When a pupil lifts our robot by its top, two hooks carry the rest of it. Design the hook. Datum, in side view: the lower outer edge of the steel deck, y outwards, z up, mm.

It hangs on a 2.5 mm pin at (5, 22), pressed into a lever whose cheeks stand 21.8 apart. The lever's tail, 11 wide, comes down between them. Behind the hook is a fixed base, 16.6 wide, reaching out to y 5.9 between z 5.5 and 14.

The deck is 2 thick. A slot, 12 long and 3.5 wide, starts 2.5 inside its edge; the hook should engage it so that it can't slip outwards. A rubber pad, 10 x 2.2 x 2, sits in the hook under the steel outside the slot, and is to be drawn 0.7 into that steel, before play and bending take their part. The lever's own pivot gives by 0.1.

The pull is 59 N a hook, with the robot jerked at three times its weight. 300 a year.

The hook is loaded in bending, so I sinter it from PA12 powder on its side: the tongue then bends along the layers, not across them.

The upper part is a channel 21 mm wide, with 1.8 mm walls that straddle the base with 0.4 mm of play. It turns on the pin in a 2.7 mm hole.

Below, a tongue 18 mm wide and 3 thick runs down and slants in under the deck. The pull acts 9.3 mm from the middle of the upright leg: 59 × 9.3 / 27 = 20 MPa, plus 1 MPa of tension. PA12 bears about 45.

The lip is 3.4 mm thick and narrows to 10 mm, to enter the slot with 1 mm to spare at each end. Its tooth rises 1.4 mm into the slot, less than the deck's thickness. The lip stays 0.4 mm below the deck, and the pad stands 1.1 mm out of its groove, so it is drawn 0.7 into the steel. The hook's play on its pin takes 0.1 of that, the lever's pivot another 0.1, and the tongue bends by about 0.1 under the pad's 15 N: the rubber itself is squeezed by about 0.4.

CAD program (build123d, mm):

```python
"""Latch hook. A channel over the base, and a tongue that reaches under the deck and up into its slot.
y is as in the brief; z counts from the floor, 72 below the brief's datum."""

from build123d import *

deck_z = 72
keeper_web = 2.5
hook_pivot = (5, 94)
hook_w = 21
tongue_w = 18
lever_step = 97.7
hook_front, hook_back, hook_top, hook_foot, tongue_z, ear_r = 9.3, 1.5, 96, 79, 75.5, 3.4
latch_blend = 0.8
hook_face_t = 1.5
hook_wall = 1.8
tongue_t = 3
lip_w, lip_t, lip_gap, tooth_t, tooth_h, tooth_play = 10, 3.4, 0.4, 2.2, 1.4, 0.1
pad_w, pad_t, latch_draw = 2.2, 2, 0.7  # the pad is drawn so far into the deck; pin play and the tongue take a part of it, and it clamps with about 15 N
crook_y, pad_z = -keeper_web - tooth_play, deck_z + latch_draw - pad_t
pivot_hole = 2.7

y, z = hook_pivot
floor, inside = deck_z - lip_gap, hook_front - tongue_t
sole, tip, bend_z = floor - lip_t, crook_y - tooth_t, tongue_z + tongue_t / 2
knee = hook_front - (tongue_z - sole)
with BuildPart() as hook:
    with BuildSketch(Plane.YZ):
        Polygon((hook_back, hook_foot), (hook_front, hook_foot), (hook_front, hook_top), (y, hook_top), (y - ear_r, z), align=None)
        with Locations(hook_pivot):
            Circle(ear_r)
            Circle(pivot_hole / 2, mode=Mode.SUBTRACT)
    extrude(amount=hook_w / 2, both=True)
    fillet(hook.edges().filter_by(Axis.Z).group_by(Axis.Y)[-1], latch_blend)
    with BuildSketch(Plane.YZ):
        face = hook_front - hook_face_t
        Polygon((0, hook_foot), (inside, hook_foot), (inside, hook_foot + 2), (face, hook_foot + 6), (face, lever_step), (0, lever_step), align=None)
    extrude(amount=hook_w / 2 - hook_wall, both=True, mode=Mode.SUBTRACT)
    with BuildSketch(Plane.YZ):  # its lip and tooth, and the groove for the pad
        Polygon((hook_front, hook_foot), (inside, hook_foot), (inside, bend_z), (inside - bend_z + floor, floor), (crook_y, floor), (crook_y, deck_z + tooth_h),
                (crook_y - tooth_t / 2, deck_z + tooth_h), (tip, pad_z), (tip + 1, sole), (knee, sole), (hook_front, tongue_z), align=None)
        with Locations((crook_y, pad_z)):
            Rectangle(pad_w, pad_t, align=(Align.MIN, Align.MIN), mode=Mode.SUBTRACT)
    tongue = extrude(amount=tongue_w / 2, both=True, mode=Mode.PRIVATE)
    with BuildSketch():
        half = [(lip_w / 2, tip), (lip_w / 2, 0), (tongue_w / 2, inside), (tongue_w / 2, hook_front)]
        Polygon(*half, *[(-x, at) for x, at in half[::-1]], align=None)
    add(tongue & extrude(amount=hook_foot, mode=Mode.PRIVATE))

result = hook.part
```
